- Purpose: keep moist room air away from the cold face of a water plate and from the eight Peltier modules that lie on it.
- Datum: centre of the plate's face, which measures 108 x 244 (x by y).
- Modules: 40 x 40 x 3.2, centred at x = ±25 and y = ±24 and ±72. Until the stack is clamped, only grease and this part keep them in place.
- Each module has two leads, 1.6 thick, which leave toward the nearer long edge.
- An aluminium heat sink, 149 x 250, closes the stack, so the gap round the modules is 3.2.
- Ten bolts press sink and plate together with 11,900 N. The modules must keep at least 0.7 MPa of it.
- Pins beside the plate leave 114 of width.
- Plate down to 15 °C, sink up to 75 °C, room air up to 30 °C and 60% humidity.
- Each machine has two such layers: 3,000 pieces a year.

At 30 °C and 60% humidity water condenses below about 21 °C, and the plate can be at 15 °C. The space round the modules must therefore be filled with something that air cannot pass and that conducts little heat from the hot sink. Closed-cell foam does this, and die cutting makes outline and windows in one stroke.

The sheet is 4.5 thick and is squeezed to 3.2, or by 29%. It therefore bears on both faces and closes round the leads, which simply sink into it.

It must not steal the clamping force. The foam covers 13,200 mm². If it pushes back with 0.05 MPa, an estimate still to be tested, it takes 660 N, and the modules keep (11,900 - 660) / 12,800 = 0.88 MPa.

The outline matches the plate, so the face is covered right to its edges. The windows are 40.5 square: 0.25 of play each side lets a module drop in and still holds it in place. The narrowest web between windows is 7.5.

The part in build123d (millimetres):

```python
"""Foam mask. Squeezed 29%, it keeps moist air off the plate and the modules, whose leads press into its rim."""

from build123d import *

PLATE_W = 108
PLATE_L = 244
MODULE = 40
FOAM_T = 4.5
MODULE_X = 25
MODULE_YS = (-72, -24, 24, 72)

with BuildPart() as mask:
    with BuildSketch():
        Rectangle(PLATE_W, PLATE_L)
        with Locations(*[(x, y) for x in (-MODULE_X, MODULE_X) for y in MODULE_YS]):
            Rectangle(MODULE + 0.5, MODULE + 0.5, mode=Mode.SUBTRACT)
    extrude(amount=FOAM_T)

result = mask.part
```
